A sloping control console on a laser cabinet needs a border that strengthens its exposed edge.

- Console plate: 2 mm steel, 410 mm wide and 194 mm up the slope, with its two upper corners rounded to 34 mm. It slopes at 39°.
- The border lies on the plate's upper face and follows its outline.
- Handles stand on the plate. Their outermost faces are 181 mm from the middle line, and they end 166 mm up the slope. Leave at least 8 mm for fingers and paint.
- Spilt water and dust must run off the console, not collect on it.
- It is knocked by tools and sleeves, so it has no sharp corners.
- It is fixed for good and painted with the cabinet. 300 a year.

Cut flat by laser from 2 mm DC01, this needs no forming at all. It has the plate's own material and thickness, so the two weld together without one burning through first, and the exposed edge becomes 4 mm thick. Both are powder coated together.

The border is 12 mm wide. That leaves 12 mm to the handles at the sides and about 16 mm above them. The outer corners follow the plate's 34 mm radius and the inner ones are 22 mm, so the width stays the same all round.

It runs up both sides and across the top only. The lower edge is left open: on a 39° slope a fourth side, 2 mm high, would hold a strip of water and dust about 2.5 mm wide along its upper edge. The cut edges are broken by hand before coating. That is not enough at the lower edge: cut off square, the two legs would end in four sharp 90° corners, which the brief rules out. So each of these corners has a 3 mm radius from the laser cut. The plate's own lower corners are square, and so are those of the cabinet's sides right under them; after welding, they are filed to match the border.

The part in build123d (millimetres):

```python
"""Console frame."""

import math
from types import SimpleNamespace as Sizes
from build123d import *

CABINET = Sizes(wide=410, long=745, floor=80, door_top=662, seam=720, top=786, t=1.5, lid_r=34, slope=39, skirt=135)
CONSOLE_SHEET = Sizes(t=2, frame=12, end_r=3)  # carries the handles; end_r rounds the ends of the frame's legs
CONSOLE_L = (CABINET.top - CABINET.door_top - 2) / math.sin(math.radians(CABINET.slope))


def console_frame_outline():
    c, wide = CABINET, CONSOLE_SHEET.frame
    with BuildSketch() as frame:
        for inset, mode in ((0, Mode.ADD), (wide, Mode.SUBTRACT)):
            RectangleRounded(c.wide - 2 * inset, 2 * (CONSOLE_L - inset), c.lid_r - inset, mode=mode)
        Rectangle(c.wide, CONSOLE_L, align=(Align.CENTER, Align.MIN), mode=Mode.INTERSECT)
        fillet(frame.vertices().group_by(Axis.Y)[0], CONSOLE_SHEET.end_r)  # four corners at the lower edge, where sleeves pass
    return frame.sketch


outline = console_frame_outline()
thickness = CONSOLE_SHEET.t

with BuildPart() as plate:
    extrude(outline, amount=thickness)

result = plate.part
```
